This is the top skin of a patrol robot's hull; rain, sun and -20 to +40 °C reach it.
- Datum: hull centre, and the deck's top face. The deck is 776 × 600 mm with 70 mm cut corners, which separate corner pieces close.
- A flat sealing ring, 772 × 596 mm, lies 2 mm above the deck.
- Camera post and mast stand on thin seats 54 mm above the deck, with M6 screws at x -317, -129, 255 and 286, y ±60. Two 50 mm wide beams beneath, along y ±60, take their load.
- Handles, which lift the skin with camera post and mast on it: M5 at x ±133 and ±237, y ±257. Under the skin each has a backing plate of 128 × 22 × 3 mm.
- M16 cable sockets at (-203, ±18) and (229, ±18).
- Radio at (271, 0): plugs within 20 × 50 mm, M4 screws at ±18, ±26 from there.
- M12 aerials at (340, 15) and (340, 172); 22 mm key switch at (300, 130).
- 100 a year.

Water must find no open seam on top, and heavy loads already have beams, and the handles their backing plates. So the skin can be thin: one blank of 1.9 mm aluminium 5052, laser cut with every hole and then bent. At 100 a year a moulded cover wouldn't earn its tool.

Each of the four long sides gets two 45° bends. The first makes a slope, 27 mm out and 27 mm down, which sheds rain and stiffens the edge. The second makes an upright skirt that ends 2 mm above the deck, level with the sealing ring's face. The corners stay open, so no neighbouring flange is in the way when the second bend is made; the corner pieces are welded in afterwards.

Screw holes are 6.6, 5.5 and 4.5 mm. Sockets, aerials and switch get 16.2, 12.3 and 22.3 mm, close enough for their own seals to cover. The radio's three plugs share one opening of 22 × 56 mm with 4 mm corners.

CAD program (FreeCAD, mm):

```python
"""Lid. The top, with the slope and skirt of all four sides folded from the same blank. z counts from the ground: the deck's top face lies at z = 350."""

import math
import FreeCAD as App
import Part
from FreeCAD import Vector

THIN = 1.9
SEAM = 0.15  # half the gap at a corner that is welded shut
RELIEF = 1.2  # radius of the round relief at each end of the upper bends
CLEAR = {3: 3.4, 4: 4.5, 5: 5.5, 6: 6.6, 8: 9}
SPONGE_GAP = 2
SMALL_HOLE, SOCKET_HOLE = 12.3, 16.2  # panel holes for M12 and M16
DECK_Z = 350
LID_Z = 404
LID_X, LID_Y, LID_CUT = 388, 300, 70
LID_SLOPE = 27
SKIRT_Z = DECK_Z + SPONGE_GAP
BEAM_Y = 60
HANDLE_X = 185
HANDLE_Y = 257
HANDLE_SPAN = 104
STOP_HOLE = 22.3
MAST_FEET_X = (255, 286)
RISER_X = 229
SOCKET_Y = 18  # between the lid's beams
SCANNER_SOCKETS = [(RISER_X, y) for y in (-SOCKET_Y, SOCKET_Y)]
RADIO_X = 271
RADIO_OPENING = (22, 56, 4)
RELEASE_AT = (300, 130)  # the brakes' key is turned from beside the robot
AERIALS = [(340, 15), (340, 172)]  # outside the mast's metal, and apart so that it shades them in different directions
PAN_X = -223
PEDESTAL_FEET = 94
HEAD_SOCKETS = [(PAN_X + 20, y) for y in (-SOCKET_Y, SOCKET_Y)]
SIGNS = (-1, 1)
QUARTERS = [(sx, sy) for sy in SIGNS for sx in SIGNS]


def corners(x, y):
    return [(sx * x, sy * y) for sx, sy in QUARTERS]


PEDESTAL_SCREWS = [(PAN_X + x, y) for x, y in corners(PEDESTAL_FEET, BEAM_Y)]
MAST_SCREWS = [(x, s * BEAM_Y) for s in SIGNS for x in MAST_FEET_X]
HANDLE_SCREWS = [(x + s * HANDLE_SPAN / 2, y) for x, y in corners(HANDLE_X, HANDLE_Y) for s in SIGNS]
RADIO_HOLES = corners(18, 26)
RADIO_SCREWS = [(RADIO_X + x, y) for x, y in RADIO_HOLES]
UP = Vector(0, 0, 1)
EAST = Vector(1, 0, 0)


def block(x, y, z0, z1, at, r):
    """A box centred on a point, with rounded upright edges."""
    box = Part.makeBox(x, y, z1 - z0, Vector(at[0] - x / 2, at[1] - y / 2, z0))
    upright = [e for e in box.Edges if e.BoundBox.XLength < 0.01 and e.BoundBox.YLength < 0.01]
    return box.makeFillet(r, upright)


def holes(places, d, depth):
    return [Part.makeCylinder(d / 2, depth, Vector(x, y, LID_Z - depth)) for x, y in places]


def flat(outline, t):
    points = [Vector(x, y, 0) for x, y in outline]
    return Part.Face(Part.makePolygon(points + points[:1])).extrude(UP * t)


def wall(plane, outline, t):
    """A flat of sheet that lies on the plane."""
    return flat(outline, t).transformed(plane.toMatrix())


def fold(plane, half, angle, t):
    """A bend along the plane's x axis, toward its normal. Gives the bend and the flange's plane, with y away from the bend."""
    centre = Vector(0, 0, 2 * t)
    points = [Vector(-half, 0, 0), Vector(-half, 0, t), Vector(half, 0, t), Vector(half, 0, 0)]
    bend = Part.Face(Part.makePolygon(points + points[:1])).revolve(centre, EAST, angle)
    turn = App.Placement(Vector(0, 0, 0), App.Rotation(EAST, angle), centre)
    return bend.transformed(plane.toMatrix()), plane * turn


def octagon(x, y, cut, out=0):
    """Half sizes and cut corners, grown by out all round."""
    x, y, cut = x + out, y + out, cut + out * (2 - math.sqrt(2))
    return [(x, cut - y), (x, y - cut), (x - cut, y), (cut - x, y), (-x, y - cut), (-x, cut - y), (cut - x, -y), (x - cut, -y)]


def symmetric(side):
    return side + [(-x, y) for x, y in side[::-1]]


def pan(plane, outline, section, t):
    """A sheet pan whose corners are welded. section: the outside of a side as (out, deep) from the edge of the bottom. Each second side is left open."""
    mitre = math.tan(math.pi / len(outline))
    path = [(0, 0), *section]
    slopes = [0, *[math.atan2(q[1] - p[1], q[0] - p[0]) for p, q in zip(path, path[1:])]]
    backs = [2 * t * math.tan((q - p) / 2) for p, q in zip(slopes, slopes[1:])] + [0]
    runs = [math.dist(u, v) - backs[i] - backs[i + 1] for i, (u, v) in enumerate(zip(path, path[1:]))]

    edges = []
    for a, b in zip(outline, outline[1:] + outline[:1]):
        a, b = Vector(a[0], a[1], 0), Vector(b[0], b[1], 0)
        along = (b - a).normalize()
        inward = Vector(-along.y, along.x, 0) * backs[0]
        start = a + inward + along * (backs[0] * mitre)
        edges.append((start, (a + b) * 0.5 + inward, along, (b - a).Length / 2))

    bottom = flat([(e[0].x, e[0].y) for e in edges], t)
    bottom = bottom.cut([Part.makeCylinder(RELIEF, t + 2, e[0] - UP) for e in edges])
    parts = [bottom.transformed(plane.toMatrix())]

    for _, middle, along, length in edges[::2]:
        def half(i, s):
            return length - SEAM + mitre * (path[i][0] + (backs[i] + s) * math.cos(slopes[i + 1]) - t * math.sin(slopes[i + 1]))

        turn = math.degrees(math.atan2(-along.y, -along.x))
        leg = plane * App.Placement(middle, App.Rotation(UP, turn))
        root = length - backs[0] * mitre - RELIEF
        for i, run in enumerate(runs):
            bend, leg = fold(leg, root, math.degrees(slopes[i + 1] - slopes[i]), t)
            tip = half(i, run) if i + 1 == len(runs) else min(half(i, run), half(i + 1, 0))
            side = [(root, 0), *([(half(i, 2), 2)] if half(i, 0) - root > 0.5 else []), (tip, run)]
            parts += [bend, wall(leg, symmetric(side), t)]
            leg = leg * App.Placement(Vector(0, run, 0), App.Rotation())
            root = tip
    return parts[0].multiFuse(parts[1:]).removeSplitter()


def roof(z):
    """The outside of a pan that stands open side down."""
    return App.Placement(Vector(0, 0, z), App.Rotation(EAST, 180))


lid = pan(roof(LID_Z), octagon(LID_X, LID_Y, LID_CUT, -LID_SLOPE), [(LID_SLOPE, LID_SLOPE), (LID_SLOPE, LID_Z - SKIRT_Z)], THIN)
cuts = holes(PEDESTAL_SCREWS + MAST_SCREWS, CLEAR[6], THIN)
cuts += holes(HANDLE_SCREWS, CLEAR[5], THIN)
cuts += holes(RADIO_SCREWS, CLEAR[4], THIN)
cuts.append(block(*RADIO_OPENING[:2], LID_Z - THIN, LID_Z, (RADIO_X, 0), RADIO_OPENING[2]))
cuts += holes(AERIALS, SMALL_HOLE, THIN)
cuts += holes(HEAD_SOCKETS + SCANNER_SOCKETS, SOCKET_HOLE, THIN)
cuts += holes([RELEASE_AT], STOP_HOLE, THIN)

result = lid.cut(cuts)
Part.show(result)
```
